- Closes the eye end of a binocular's right prism housing against dust and showers. It is not opened in use.
- Datum: hinge axis and the housing's flat rim.
- Housing outline 4.5 mm below the rim: radii of 13.1 about (37.5, 0) and (37.5, -20.5) and 14.5 about (58, -20.5), joined by straight sides; a band 20.8 wide joins the first and last centres. The sides taper slightly inward toward the rim.
- A covering 0.55 thick is glued to the outer sides and ends 4 mm below the rim; its edge must be hidden.
- At (37.5, 0) a guide tube with an M22 neck screws into the housing. Its 30.3 mm shoulder can bear on this part.
- The eyepiece sleeve, 33.6 across, comes down to 2.6 mm above the rim.
- The hinge arm's top lies 6 mm below the rim.
- Wax is laid under this part at assembly.
- 20,000 a year.

A shallow pan from 0.61 mm 5052 aluminium sheet does this: blanked, drawn, pierced and painted. The sheet leaves 2 mm under the eyepiece sleeve at its lowest.

The skirt hangs 4.5 mm below the rim. That laps the edge of the covering by 0.5 mm and stays 1.5 mm above the hinge arm. Inside, the skirt stands 0.75 mm off the housing, which is the covering plus 0.2 mm.

The only hole is 22.2 mm, for the neck of the guide tube. The tube's shoulder then clamps a ring that is about 2 mm wide on the outer side, where the bend begins 13 mm from the hole's centre. That is enough to hold the pan, so no screw is needed. Away from the tube, the wax closes the joint with the rim. The hole is pierced after drawing, because drawing would pull it out of round.

Sheet will not draw round a sharp inward corner, so the hollow behind the waist has an 8 mm radius at each end and the shallow corner at the front is swept with 100. At the objective's end, where the band meets the objective's round near (58.6, -5.3), a skirt that followed the housing would be sharp, and the sheet would tear or wrinkle there. The radius moves the skirt outward there by about 0.5 mm at most, away from the housing. The bend into the skirt is 0.8 mm inside.

The model, in FreeCAD:

```python
"""Right top cover."""

from math import radians, sqrt, tan

import FreeCAD as App
import Part
from FreeCAD import Vector

REACH, OFFSET = 37.5, 20.5  # hinge to eyepiece; sideways step of the beam in each prism
EYE, OBJECTIVE = Vector(REACH, 0, 0), Vector(REACH + OFFSET, -OFFSET, 0)
PARTING, TOP = 19, 77
LOBE_R, WEB_R, BODY_DRAFT = 14.4, 11.7, 1.4  # at the parting
CONE_R, CONE_SLOPE = 19.8, 0.1
GUIDE_M = 22
COVER_T, COVER_GAP, COVER_BEND, TOP_SKIRT = 0.61, 0.75, 0.8, 4.5


def cone_r(z):
    return CONE_R - CONE_SLOPE * (z - PARTING)


def short_arc(start, end, centre):
    """The arc about centre from start to end, less than half a turn."""
    radius = (start - centre).Length
    middle = centre + ((start - centre) + (end - centre)).normalize() * radius
    return Part.Arc(start, middle, end)


def cover_outline(grow):
    """The cover's plan, grow outside the inside of its skirt."""
    z = TOP - TOP_SKIRT
    grow_lobes = COVER_GAP + grow - (z - PARTING) * tan(radians(BODY_DRAFT))
    lobe, web = LOBE_R + grow_lobes, WEB_R + grow_lobes
    cone = cone_r(z) + COVER_GAP + grow
    front_r, back_r = 100 - grow, 8 - grow

    # front: the blend from the straight side into the objective's cone
    front = Vector(
        OBJECTIVE.x - sqrt((cone + front_r) ** 2 - (lobe + front_r) ** 2),
        -OFFSET - lobe - front_r,
        0,
    )
    front_start = Vector(front.x, -OFFSET - lobe, 0)
    front_end = OBJECTIVE + (front - OBJECTIVE) * (cone / (cone + front_r))

    # back: the web, at 45 degrees, blends into the objective's cone and into the eyepiece's lobe
    along = sqrt((cone + back_r) ** 2 - (web + back_r) ** 2)
    hollow = OBJECTIVE + Vector(web + back_r - along, web + back_r + along, 0) * (1 / sqrt(2))
    hollow_start = OBJECTIVE + (hollow - OBJECTIVE) * (cone / (cone + back_r))
    hollow_end = OBJECTIVE + Vector(web - along, web + along, 0) * (1 / sqrt(2))
    along = sqrt((lobe + back_r) ** 2 - (web + back_r) ** 2)
    back = EYE + Vector(web + back_r + along, web + back_r - along, 0) * (1 / sqrt(2))
    back_start = EYE + Vector(web + along, web - along, 0) * (1 / sqrt(2))
    back_end = EYE + (back - EYE) * (lobe / (lobe + back_r))

    side_start = Vector(REACH - lobe, 0, 0)
    side_end = Vector(REACH - lobe, -OFFSET, 0)
    corner_end = Vector(REACH, -OFFSET - lobe, 0)

    curves = [
        Part.LineSegment(side_start, side_end),
        short_arc(side_end, corner_end, Vector(REACH, -OFFSET, 0)),
        Part.LineSegment(corner_end, front_start),
        short_arc(front_start, front_end, front),
        Part.Arc(front_end, OBJECTIVE + Vector(cone, 0, 0), hollow_start),
        short_arc(hollow_start, hollow_end, hollow),
        Part.LineSegment(hollow_end, back_start),
        short_arc(back_start, back_end, back),
        Part.Arc(back_end, EYE + Vector(0, lobe, 0), side_start),
    ]
    return Part.Face(Part.Wire([curve.toShape() for curve in curves]))


def cover_form(grow, depth):
    """The cover filled solid, from its inner face at z = 0 to the given depth; it hangs down."""
    outline = cover_outline(grow)
    outline.translate(Vector(0, 0, -depth))
    form = outline.extrude(Vector(0, 0, depth + grow))
    top_edges = [edge for edge in form.Edges if edge.BoundBox.ZMin > grow - 0.1]
    return form.makeFillet(COVER_BEND + grow, top_edges)


guide_hole = Part.makeCylinder((GUIDE_M + 0.2) / 2, 2, Vector(REACH, 0, -1))

result = (
    cover_form(COVER_T, TOP_SKIRT)
    .cut(cover_form(0, TOP_SKIRT + 1))
    .cut(guide_hole)
)
Part.show(result)
```
